A pick robot's head needs a rear member behind its arms. Positions: x from the centre line, height from the shoulder line, depth behind the plane of the arms.
- Two posts, 39.9 mm in diameter, at x ±149, height 106. They end 78 deep, each with an M10 thread. An arm that hits its stop puts up to 1.7 kN on a post's end, upward and inward.
- A bush anchors a levelling rod at x −175, height 126; on mirrored robots at x +175. Its pressed shank is 14 mm in diameter and 12 long, its shoulder lies 90 deep. The rod pulls or pushes with 500 N, 106 deep.
- The wrist drive, 14 kg, rests half its weight here: two feet at height 170, x ±62, 82.5 deep, each with an M6 screw from above that reaches 13 mm down.
- Dry, dusty hall; 60 a year.

Every seat here lies between 75 and 90 mm deep, so a flat plate does it: 6061, 15 mm thick, milled and anodised. The 15 mm also leaves 4.5 mm on each side of the M6 threads in the top edge.

The outline is a band drawn round the bosses, 380 wide and 90 high. It leaves 6 mm of metal outside the post seats and 8 mm round the anchor holes.

Each post sits in a recess 40 in diameter and 3 deep, so the seat takes the stop's blow and the M10 screw only clamps. The recess's lead-in and the chamfer on the post's end take 0.5 mm each, which leaves 2 mm to bear. At 1.7 kN the seat's edge sees 1,700 / (40 × 2) = 21 MPa, far below the yield of 6061. I bore the anchor hole on both sides, so one beam serves both hands of robot.

The model, in CadQuery:

```python
"""Rear beam. x and y are the brief's x and height; z = 0 is the rear face, 90 deep, and z runs forward to the front face, 75 deep."""

import math
import cadquery as cq

SHOULDER_X = 125
HIGH_PIN = (-50, 126)
LEAD_IN = 0.5
PITCH = {3: 0.5, 4: 0.7, 5: 0.8, 6: 1, 8: 1.25, 10: 1.5, 12: 1.75, 16: 2}
CORE = {3: 2.5, 4: 3.3, 5: 4.2, 6: 5, 8: 6.8, 10: 8.5, 12: 10.2, 16: 14}
CLEAR = {3: 3.4, 4: 4.5, 5: 5.5, 6: 6.6, 8: 9, 10: 11, 12: 13.5, 16: 17.5}
PLATE_TOP = 170
POST_AT, POST_D, POST_SEAT = (149, 106), 40, 3
ANCHOR_AT = (SHOULDER_X - HIGH_PIN[0], HIGH_PIN[1])
BEAM_T, BEAM_LOW, BEAM_TOP_X, BEAM_R = 15, 82, 85, 24
BUSH_SHANK = 14
FOOT_X = 62


def polar(circle, degrees):
    x, y, radius = circle
    return x + radius * math.cos(math.radians(degrees)), y + radius * math.sin(math.radians(degrees))


def pair(*points):
    return [(s * x, y) for x, y in points for s in (-1, 1)]


def point_of(d):
    return d / 2 / math.tan(math.radians(59))


def tapped(m, depth):
    """A thread, down -y from the origin; its core hole runs three pitches further."""
    r, core, floor = m / 2, CORE[m] / 2, depth + 3 * PITCH[m]
    return (
        cq.Workplane("XY")
        .polyline([(0, 0), (r, 0), (r, -depth), (core, -depth), (core, -floor), (0, -floor - point_of(CORE[m]))])
        .close()
        .revolve(360, (0, 0, 0), (0, 1, 0))
    )


def band(*circles):
    """The outline that a band takes round circles (x, y, radius), given anticlockwise."""
    touches = []
    for a, b in zip(circles, circles[1:] + circles[:1]):
        (x, y, r), (u, v, s) = a, b
        normal = math.degrees(math.atan2(v - y, u - x) - math.acos((r - s) / math.hypot(u - x, v - y)))
        touches.append((normal, polar(a, normal), polar(b, normal)))
    outline = cq.Workplane("XY").moveTo(*touches[-1][2])
    for circle, (before, _, _), (after, end, onward) in zip(circles, touches[-1:] + touches[:-1], touches):
        middle = polar(circle, before + (after - before) % 360 / 2)
        outline = outline.threePointArc(middle, end).lineTo(*onward)
    return outline.close()


def rims(body, face, d):
    """The circular edges of diameter d on the given face."""
    return body.faces(face).edges("%CIRCLE").filter(lambda e: abs(e.radius() - d / 2) < 1e-4)


(px, py), (ax, ay) = POST_AT, ANCHOR_AT
beam = band(
    (-px, BEAM_LOW + BEAM_R, BEAM_R + 2),
    (px, BEAM_LOW + BEAM_R, BEAM_R + 2),
    (ax, ay, 15),
    (BEAM_TOP_X, PLATE_TOP - BEAM_R, BEAM_R),
    (-BEAM_TOP_X, PLATE_TOP - BEAM_R, BEAM_R),
    (-ax, ay, 15),
).extrude(BEAM_T)

beam = (
    beam.faces(">Z").workplane(origin=(0, 0, 0))
    .pushPoints(pair(POST_AT))
    .cboreHole(CLEAR[10], POST_D, POST_SEAT)
)
beam = rims(beam, ">Z", POST_D).chamfer(LEAD_IN)

beam = (
    beam.faces(">Z").workplane(origin=(0, 0, 0))
    .pushPoints(pair(ANCHOR_AT))
    .hole(BUSH_SHANK)
)
beam = rims(beam, "<Z", BUSH_SHANK).chamfer(LEAD_IN)

for x in (-FOOT_X, FOOT_X):
    beam = beam.cut(tapped(6, 15).translate((x, PLATE_TOP, BEAM_T / 2)))

result = beam
```
